A toy robot's lit eyes are seen through this window, and children will press on it.

Datum: floor under the axle; x forward, y left, z up.

- Face surface: x = 26.3 − y²/440 − (z−97)²/190.
- Opening in the surrounding frame, half outline y,z: (0,73.3) (19,73.7) (32.5,74.9) (37.8,78) (40,86) (41.4,101.5) (40,116.5) (37.8,124) (32.5,127.9) (19,130.6) (0,131.8).
- The frame's rim ends 2.2 mm behind the face; a stiff plate's front lies 3.6 mm behind it.
- On each side a band in the frame's face, sunk 0.6 mm and about 9.5 mm high, meets the opening at z = 100.
- Frame posts along x to avoid: about 5 across at (±41.9,125.6), (±36.8,72.8); about 4.6 at (±43.1,115), (±43.1,86), with 2.4 mm ties running outward.
- Push: 110 N anywhere. It must not splinter, nor come out forwards.
- 100,000 a year.

Polycarbonate is a clear plastic that bends under 110 N instead of splintering. It is moulded with the bulge toward a polished cavity.

The window fills the opening with 0.15 mm all round and sits 0.5 mm below the frame's face, so its edge is sheltered nearly all round. Only at the two sunk bands does it stand out, by 0.6 − 0.5 = 0.1 mm, which gives a fingernail next to no hold. A flange reaches 1.6 mm beyond the opening. It is 1.4 mm thick, which fills the space between the frame's rim and the plate, so the visor is held both ways without screws or glue. Notches with 0.3 mm to spare clear the frame's posts and ties.

The middle is 1.5 mm thick. Behind it a hollow leaves 1.6 mm of air, bordered by a deeper edge that stands on the plate. Under a hard push the middle bends until it rests on the plate, which then shares the load.

The part in FreeCAD (millimetres):

```python
"""Visor."""

import math

import FreeCAD as App
import Part
from FreeCAD import Vector

WALL = 1.6
GAP = 0.15
BORE_DRAFT = 0.6
BOSS = 4.8
SMALL_BOSS = 4.4
SIDES = (1, -1)  # left, right
SEAM = 9
FACE_X = 26.3
FACE_Z = 97
FACE_BOW = 95
FACE_SWEEP = 220
WINDOW = [(0, 73.3), (19, 73.7), (32.5, 74.9), (37.8, 78), (40, 86), (41.4, 101.5), (40, 116.5), (37.8, 124), (32.5, 127.9), (19, 130.6), (0, 131.8)]
WINDOW_START = 4  # the outline's point beside a plate screw, inside its notch
VISOR_SUNK = 0.5
RIM_DEPTH = 2.2
VISOR_BACK = 3.6
VISOR_LAP = 1.6
HEAD_SCREWS = [(s * y, z) for y, z in ((41.9, 125.6), (36.8, 72.8)) for s in SIDES]
PLATE_SCREWS, PLATE_POST_X = [(s * 43.1, z) for z in (115, 86) for s in SIDES], 14.2


def whole(half):
    """A closed outline from its left half."""
    return half + [(-u, v) for u, v in half[::-1] if u]


def chords(points):
    knots = [0.0]
    for a, b in zip(points, points[1:] + points[:1]):
        knots.append(knots[-1] + math.dist(a, b))
    return knots


def loop(points, knots):
    """A smooth closed curve through the points, with its ends at WINDOW_START."""
    tangent = (points[1] - points[-1]) * (1 / (2 * knots[1]))
    points = points + points[:1]
    steps = [b - a for a, b in zip(knots, knots[1:])]
    last = len(steps)

    # the tangents at all points that keep the curvature continuous
    factors, tangents = [0.0], [tangent]
    for i in range(1, last):
        h0, h1 = steps[i - 1], steps[i]
        pull = (points[i] - points[i - 1]) * (3 * h1 / h0) + (points[i + 1] - points[i]) * (3 * h0 / h1)
        pivot = 2 * (h0 + h1) - h1 * factors[-1]
        tangents.append((pull - tangents[-1] * h1) * (1 / pivot))
        factors.append(h0 / pivot)
    tangents.append(tangent)
    for i in range(last - 1, 0, -1):
        tangents[i] = tangents[i] - tangents[i + 1] * factors[i]

    inner = []
    for i in range(1, last):
        a = points[i] + tangents[i] * (steps[i] / 3)
        b = points[i + 1] - tangents[i + 1] * (steps[i] / 3)
        inner.append(a + (a - b) * (steps[i - 1] / steps[i]))

    # once round from the start point, across the middle plane
    s = WINDOW_START
    poles = [points[s], points[s] + tangents[s] * (steps[s] / 3)]
    poles += inner[s:]
    poles += [points[0] - tangent * (steps[-1] / 3), points[0] + tangent * (steps[0] / 3)]
    poles += inner[:s - 1]
    poles += [points[s] - tangents[s] * (steps[s - 1] / 3), points[s]]
    mults = [4] + [1] * (last - s - 1) + [2] + [1] * (s - 1) + [4]
    turned = knots[s:] + [knots[-1] + k for k in knots[1:s + 1]]

    curve = Part.BSplineCurve()
    curve.buildFromPolesMultsKnots(poles, mults, turned, False, 3)
    return Part.Wire([curve.toShape()])


def behind_face(depth=0):
    """All that lies more than depth behind the bulging face."""
    reach, arch = 60, ((-1, 1), (0, -1), (1, 1))  # a parabola's three control points
    bulge = Part.BezierSurface()
    bulge.increase(2, 2)
    for i, (u, sag_y) in enumerate(arch, 1):
        for j, (v, sag_z) in enumerate(arch, 1):
            x = FACE_X - depth - reach ** 2 / 2 * (sag_y / FACE_SWEEP + sag_z / FACE_BOW)
            bulge.setPole(i, j, Vector(x, u * reach, FACE_Z + v * reach))
    return bulge.toShape().extrude(Vector(-50, 0, 0))


def window(grow=0):
    """The visor's outline, grown all round, as a solid that runs through the face."""
    points = whole(WINDOW)
    normals = [Vector(0, b[1] - a[1], a[0] - b[0]).normalize() for a, b in zip(points[-1:] + points, points[1:] + points[:1])]
    knots = chords(points)
    loops = [loop([Vector(x, *p) + n * grow for p, n in zip(points, normals)], knots) for x in (5, 30)]
    return Part.makeLoft(loops, True, True)


def cones(d, spots, x0, x1, draft=BORE_DRAFT):
    """Posts or core pins along x, at spots (y, z)."""
    end_radius = d / 2 - (x1 - x0) * math.tan(math.radians(draft))
    posts = []
    for y, z in spots:
        post = Part.makeCone(d / 2, end_radius, x1 - x0, Vector(x0, y, z), Vector(1, 0, 0))
        # the cone's seam faces outward, clear of the visor
        post.rotate(Vector(x0, y, z), Vector(1, 0, 0), -math.copysign(90, y))
        posts.append(post)
    return posts


def frame_posts(grow=0):
    """The screw posts in the frame's rim; grown, they notch the visor."""
    return cones(BOSS + 2 * grow, HEAD_SCREWS, SEAM - 1, 24, -BORE_DRAFT) + cones(SMALL_BOSS + 2 * grow, PLATE_SCREWS, PLATE_POST_X, 24, -BORE_DRAFT)


flange = window(VISOR_LAP).common(behind_face(RIM_DEPTH))
flange = flange.cut(frame_posts(0.3))

hollow = window(-GAP - WALL).common(behind_face(VISOR_SUNK + 1.5))

visor = window(-GAP).common(behind_face(VISOR_SUNK))
visor = visor.fuse(flange).removeSplitter()
visor = visor.cut(hollow).cut(behind_face(VISOR_BACK)).removeSplitter()

result = visor
Part.show(result)
```
